Design the push rod of an electric slide. It links a piston at the rear to a socket at the front, and a ball screw turns inside it.

With the front face as datum, the piston's shoulder meets the rod at 129 mm. Socket and piston each have an M18 x 1 external thread on a nose that reaches 12 mm into the rod; both are tightened to 10 N·m. The screw is 12 mm in diameter and comes within 26 mm of the front face. Outside, the rod passes through a cover with a 22.5 mm bore, and a urethane bumper with a 21.5 mm bore is stretched over it in front of the piston.

It pushes with 180 N. Hitting an end stop may bring 750 N. About 100 mm of it comes out into workshop air with dust. Quantity: 1,200 a year.

Drawn 304 tube, 22 mm outside and 16 mm inside, already has the right form. Only the ends are turned and threaded, and the outside is polished. Stainless needs no coating that the cover or dust could wear through.

The 22 mm outside leaves 0.25 mm round the rod in the cover and stretches the bumper by 0.5 mm, so it stays put. The 16 mm bore leaves 2 mm round the screw.

Each end has 13 mm of M18 x 1 thread, 1 mm more than the noses need, so the faces meet first. The relief behind it, 18.3 mm in diameter, is the weakest section: 117 mm², or 750 / 117 = 6.4 MPa at a stop. Both ends are alike, so the rod can't be fitted the wrong way round.

CAD program (OpenSCAD, mm):

```openscad
// Rod.

$fn = 96;

OVERTRAVEL = 1;
LEAD_IN = 0.5;
RELIEF_W = 2;  // thread reliefs
HOLDER_X = 174;
// bore and threads
ROD_X = -5;
ROD_D = 22;
ROD_BORE = 16;
ROD_M = 18;
ROD_THREAD_L = 13;
PISTON_L = 20;
NUT_L = 40;
NUT_NOSE_L = 16;
BUMPER_T = 5;
NUT_X = HOLDER_X - BUMPER_T - OVERTRAVEL - NUT_L;
PISTON_END = NUT_X + NUT_NOSE_L;
PISTON_X = PISTON_END - PISTON_L;

// Sketch of a round piece from its corners (diameter, z).
module half_section(corners) {
    polygon([for (c = corners) [c[0] / 2, c[1]]]);
}

length = PISTON_X - ROD_X;

module rod_end() {
    half_section([
        [ROD_M, 0],
        [ROD_D - 1, 0],
        [ROD_D, LEAD_IN],
        [ROD_D, length / 2],
        [ROD_BORE, length / 2],
        [ROD_BORE, ROD_THREAD_L + RELIEF_W],
        [ROD_M + 0.3, ROD_THREAD_L + RELIEF_W],
        [ROD_M + 0.3, ROD_THREAD_L],
        [ROD_M, ROD_THREAD_L]
    ]);
}

rotate_extrude()
    union() {
        rod_end();
        translate([0, length]) mirror([0, 1]) rod_end();
    }
```
